- Pivot of the hand lever that locks a drone's folding arm open.
- Datum: the upper face of the upper ear, with the pin's axis upright.
- Two ears, 30 mm overall, with an 18.6 mm slot between them. The lever in the slot is 18 mm thick. All bores are 8 mm, reamed.
- The lever turns 8° by hand, several times a day.
- Locked, it pulls square to the pin with up to 11.2 kN. There is no load along the pin.
- It must not drop out under vibration, and must come out for service with the arm in place.
- Rain and road salt.
- Yearly need: 360.

The pull decides the material. In double shear, 11.2 kN over two sections of 49.8 mm² is 112 MPa. If the pin could bend freely between the ears, the stress would reach about 865 MPa. Heat-treated 42CrMo4 bears about 900 MPa; common stainless pins would bend. The close slot should keep the real figure lower, which a pull test must show.

The pin is turned from bar, 7.96 mm across, so it turns in the reamed bores with 0.04 mm of play. A 12 mm head, 2 mm thick, lets it hang in the upper ear.

Below the lower ear a 6 mm groove takes a standard snap clip, with 0.2 mm of float so the clip is never squeezed. The clip only keeps the pin from rising, and pulls off sideways for service. Nickel plating protects the steel without filling the fit.

The model, in FreeCAD:

```python
"""Lever pin."""

import FreeCAD as App
import Part
from FreeCAD import Vector


LEAD_IN = 0.5
LEVER_EAR_H = 30
PIN_PLAY, PIN_HEAD, PIN_TIP, PIN_FLOAT = 0.04, 2, 2, 0.2
CLIPS = {8: (6, 12, 0.7)}  # DIN 6799 for each pin: groove, outside, thickness
LEVER_PIN_D = 8


def spin(points):
    """Revolves a profile of (radius, height) about the Z axis."""
    wire = Part.makePolygon([Vector(r, 0, z) for r, z in points + points[:1]])
    return Part.Face(wire).revolve(Vector(0, 0, 0), Vector(0, 0, 1), 360)


def pin_profile(d, grip):
    """A headed pin with the groove for its clip, from its tip to its head, which bears on z = 0."""
    groove, _, clip_t = CLIPS[d]
    r, head, top = (d - PIN_PLAY) / 2, d / 2 + PIN_HEAD, -grip - PIN_FLOAT
    low = top - clip_t - 0.05
    return [(0, low - PIN_TIP), (r - LEAD_IN, low - PIN_TIP), (r, low - PIN_TIP + LEAD_IN), (r, low), (groove / 2, low), (groove / 2, top), (r, top), (r, 0),
            (head, 0), (head, PIN_HEAD - LEAD_IN), (head - LEAD_IN, PIN_HEAD), (0, PIN_HEAD)]


profile = pin_profile(LEVER_PIN_D, LEVER_EAR_H)

result = spin(profile)
Part.show(result)
```
